A mower's hood is a 2 mm sheet with open sides: an upright nose, then an arc of 880 mm outside radius. This part stiffens one side edge and gives the side screws something to hold.

Datum: the hood's brow, where nose and arc meet; depths are from the outer face.

- M6 screws come in through the body's side plate: on the nose 11 mm deep, 27 and 109 mm below the brow; on the arc 10 mm deep, 64, 215 and 367 mm along.
- Two fixed 8 mm pins project 10 mm inward from the side plate, 17 mm deep, 110 and 320 mm along the arc. The unscrewed hood must rest on them and lift straight up.
- The hood weighs about 10 kg; jolts reach 3 g.
- Its lower lip begins 154 mm below the brow.
- 800 a year, outdoors.

A flat plate on edge, cut to the hood's inner curve, holds the sheet to shape and takes the screws. In 6 mm S235 each M6 thread gets one full diameter, so no nuts are needed where no hand can reach. The load is small: 10 kg at 3 g over ten screws is 30 N each.

The plate reaches 23 mm below the hood's outer face. That leaves about 5 mm of steel between the screw holes and the upper edge, and room for the pin notches. It runs from 122 mm below the brow, clear of the lower lip, to 392 mm along the arc.

The notches are 9 mm wide for the 8 mm pins and open straight down, not square to the arc, because the hood lifts vertically. Laser cutting gives curve, notches and holes from one blank, and the same blank serves both sides. It is stitch welded under the sheet.

The part in build123d (millimetres):

```python
"""Hood cheek. Welded under each edge of the hood, tapped for the side screws, and notched to hang on its two pins.

x runs through the plate's thickness, y to the rear and z up; the brow is at y = -553, z = 456.
"""

from math import atan2, cos, degrees, dist, radians, sin, tan
from build123d import *

SKIN = 2
BODY_TOP = 585
NOSE_Y = -555
BROW, HOOD_END, HOOD_CHIN = (NOSE_Y + 2, 456), (-172, BODY_TOP - 2), 302
HOOD_R, HOOD_SWEEP = 880, 23.8
HOOD_SLOPE = degrees(atan2(HOOD_END[1] - BROW[1], HOOD_END[0] - BROW[0]))
HOOD_LEG = dist(BROW, HOOD_END) / 2 / cos(radians(HOOD_SWEEP / 2))
HOOD_FLAT = HOOD_LEG - HOOD_R * tan(radians(HOOD_SWEEP / 2))
BROW_SLOPE = HOOD_SLOPE + HOOD_SWEEP / 2
HOOD_SCREW_RUNS, NOSE_SCREW_ZS, HOOD_SCREW_IN = (64, 215, 367), (347, 429), 10
CHEEK_T, CHEEK_DEEP = 6, 23  # one diameter of thread for the M6 screws
REST_RUNS = (110, 320)
REST_IN = 17
REST_D = 8


def polar(r, angle, origin=(0, 0)):
    return origin[0] + r * cos(radians(angle)), origin[1] + r * sin(radians(angle))


def at(origin, z=(0, 0, 1), x=None):
    """The place at origin whose z and x axes point as given."""
    return Location(Plane(origin, x_dir=x or ((0, 1, 0) if z[0] else (1, 0, 0)), z_dir=z))


def outline(*path, on=Plane.XY):
    """A face through corners (u, v) or (u, v, radius). A number between two corners bows that side to its radius."""
    corners = [p for p in path if isinstance(p, tuple)]
    with BuildSketch() as sketch:
        with BuildLine():
            start, bow = corners[0], None
            for step in (*path[1:], corners[0]):
                if not isinstance(step, tuple):
                    bow = step
                    continue
                RadiusArc(start[:2], step[:2], bow) if bow else Line(start[:2], step[:2])
                start, bow = step, None
        make_face()
        for radius in sorted({c[2] for c in corners if len(c) == 3 and c[2]}):
            fillet([v for v in sketch.vertices() if any(c[2:] == (radius,) and dist(c[:2], (v.X, v.Y)) < 1e-4 for c in corners)], radius)
    face = sketch.face()
    return on * (face if face.normal_at().Z > 0 else -face)


def bore_through(places, d, depth):
    """Holes of diameter d along the z axis of each place, depth to either side."""
    with Locations(*places):
        Cylinder(d / 2, 2 * depth, mode=Mode.SUBTRACT)


def hood_point(run, under=0.0):
    """(y, z, slope) at that distance from the brow along the hood's arc, under its outer face."""
    centre = polar(HOOD_R, BROW_SLOPE - 90, polar(HOOD_FLAT, BROW_SLOPE, BROW))
    slope = BROW_SLOPE - degrees((run - HOOD_FLAT) / HOOD_R)
    return *polar(HOOD_R - under, slope + 90, centre), slope


HOOD_SCREWS = [(BROW[0] + HOOD_SCREW_IN + 1, z) for z in NOSE_SCREW_ZS] + [hood_point(s, HOOD_SCREW_IN)[:2] for s in HOOD_SCREW_RUNS]
HOOD_RESTS = [hood_point(run, REST_IN)[:2] for run in REST_RUNS]

y, deep, end, low = BROW[0] + SKIN, CHEEK_DEEP, 392, HOOD_CHIN + 32
start = hood_point(5, SKIN + 0.3)[:2]
with BuildPart() as cheek:
    extrude(outline((y, low), (y, BROW[1] - 5), start, HOOD_R - SKIN, hood_point(end, SKIN + 0.1)[:2], (*hood_point(end, deep)[:2], 5),
                    deep - HOOD_R, (y + deep - SKIN, hood_point(14, deep)[1], 8), (y + deep - SKIN, low, 5), on=Plane.YZ), amount=CHEEK_T)
    with BuildSketch(Plane.YZ):
        with Locations(*[(u, v - deep / 2) for u, v in HOOD_RESTS]):
            SlotCenterToCenter(deep, REST_D + 1, rotation=90)
    extrude(amount=CHEEK_T, mode=Mode.SUBTRACT)
    bore_through([at((0, *p), (1, 0, 0)) for p in HOOD_SCREWS], 6, CHEEK_T)

result = cheek.part
```
